A toy quadcopter of 121 g stands on two of these, one on each side; that makes 200,000 a year.

Datum: body centre, z up from the body's seam, x to the side, y forward. The body offers two flat pads at z −15.2, with pilot holes for 1.7 mm screws at x 21.5, y ±29. Between the two skids a battery door 28 mm wide swings down, so stay outside x 16.

The lowest things on the body are motor covers that end at z −26.3, and they must clear grass 20 mm high. The rotor guards reach 175 mm from the centre in x and y, with their undersides near z 0. When the copter lands tilted on a guard, it must fall back onto the skids by itself. Its centre of mass is certainly below z 19. Expect hard one-sided landings on lawn and carpet. From above, the part should stay hidden under the body, whose waist is 75 mm wide and whose arms run out at 45°.

Hard landings call for a part that springs, so this is a polypropylene rod, moulded in one piece with its feet. The rod is an oval 2.5 mm thick and about 6 mm wide, parted along its middle line.

The floor lies at z −52, which leaves 25.7 mm under the motor covers. The legs start at the pads and splay outward and along y. The runner touches the floor to about y ±38 and x 43.

Tilted onto a guard, the copter leans atan(52 / (175 − 38)) = 21 degrees. With the centre of mass at its highest, 71 mm above the floor, it would tip over only beyond atan(38 / 71) = 28 degrees, so it falls back.

Between the legs the runner swings in to x 30, under the waist, and its ends lie under the arms. That hides it from above and still keeps it clear of the door. Each foot is 3 mm thick, with a 1.9 mm screw hole.

The part in build123d (millimetres):

```python
"""Skid."""

import math
from build123d import *

SEAM = 52  # above the floor
DRAFT = 0.7
CLEAR_D = 1.9
FOOT_X = 21.5
FOOT_Y = 29
FOOT_Z = -15.2
FOOT_T = 3
FOOT_W = 6
LEG_X = 27
SKID_T, RUNNER_W, LEG_W, SKID_BEND_R = 2.5, 6, 5.4, 6  # an oval rod
RUNNER_X, RUNNER_END, LEG_DROP = 44, 50, 6
SKID_WAVE = [(-6, -14), (3, -14), (13, -10), (23, -10), (40, 0), (60, 0)]  # y, how far the runner swings in under the waist


def along(rows, x, blend=10):
    """The value at x on a line through the rows, whose corners are blended."""
    slopes = [(b[1] - a[1]) / (b[0] - a[0]) for a, b in zip(rows, rows[1:])]
    ramp = lambda t: max(t, 0) + max(blend - abs(t), 0) ** 3 / (6 * blend**2)
    return rows[0][1] + slopes[0] * (x - rows[0][0]) + sum((b - a) * ramp(x - row[0]) for a, b, row in zip(slopes, slopes[1:], rows[1:]))


def ease(x, start, end):
    t = min(max((x - start) / (end - start), 0), 1)
    return t * t * (3 - 2 * t)


def pad(length, width, tip, root, corner=0, draft=DRAFT):
    """A rib or block, length x width at the height tip, and drafted toward the height root."""
    grow = abs(root - tip) * math.tan(math.radians(draft))
    with BuildPart() as block:
        with BuildSketch(Plane((0, 0, root), x_dir=(1, 0, 0), z_dir=(0, 0, tip - root))):
            if corner:
                RectangleRounded(length + 2 * grow, width + 2 * grow, corner + grow)
            else:
                Rectangle(length + 2 * grow, width + 2 * grow)
        extrude(amount=abs(root - tip), taper=draft)
    return block.part


def skid_x(y, z):
    """How far out the skid's middle line lies: the legs splay, and the runner waves."""
    return LEG_X + (RUNNER_X - LEG_X + along(SKID_WAVE, abs(y), 4)) * ease(-z, -FOOT_Z + FOOT_T, SEAM - SKID_T)


def skid_foot():
    """Drafted both ways from the leg's middle line."""
    middle, slope = skid_x(FOOT_Y, FOOT_Z - FOOT_T), math.tan(math.radians(DRAFT))
    with BuildPart() as foot:
        with BuildSketch():
            with Locations(((FOOT_X + LEG_X) / 2 + 0.5, 0)):
                RectangleRounded(LEG_X - FOOT_X + FOOT_W + 1, FOOT_W + 0.4, 2.2)
            with Locations((FOOT_X, 0)):
                Circle(CLEAR_D / 2, mode=Mode.SUBTRACT)
        extrude(amount=-2 * FOOT_T)
        halves = [pad(2 * (FOOT_T - FOOT_W * slope), FOOT_W - 0.2, way * (middle - FOOT_X + FOOT_W), 0) for way in (1, -1)]
        add(Pos(middle, 0) * Rot(0, 90, 0) * (halves[0] + halves[1]), mode=Mode.INTERSECT)
    return foot.part


floor, foot = -SEAM + SKID_T / 2, skid_foot()
with BuildLine() as side_view:
    leg = [(FOOT_Y, FOOT_Z - FOOT_T / 2), (FOOT_Y, FOOT_Z - LEG_DROP), (RUNNER_END, floor)]
    FilletPolyline(*[(-y, z) for y, z in leg], *leg[::-1], radius=SKID_BEND_R)
path = side_view.wire()

def section(t):
    """An oval that lies across the side view, widened by the rod's slant."""
    (y, z, _), (dy, dz, _) = path @ t, path % t
    width = (RUNNER_W + (LEG_W - RUNNER_W) * ease(z, floor, FOOT_Z)) * math.hypot(1, (skid_x(y + dy, z + dz) - skid_x(y - dy, z - dz)) / 2)
    return Wire.make_ellipse(width / 2, SKID_T / 2, Plane((skid_x(y, z), y, z), x_dir=(1, 0, 0), z_dir=(0, dy, dz)))

with BuildPart() as skid:
    add(Solid.make_loft([section(k / 60) for k in range(61)]))
    with Locations(*[(0, way * FOOT_Y, FOOT_Z) for way in (1, -1)]):
        add(foot)

result = skid.part
```
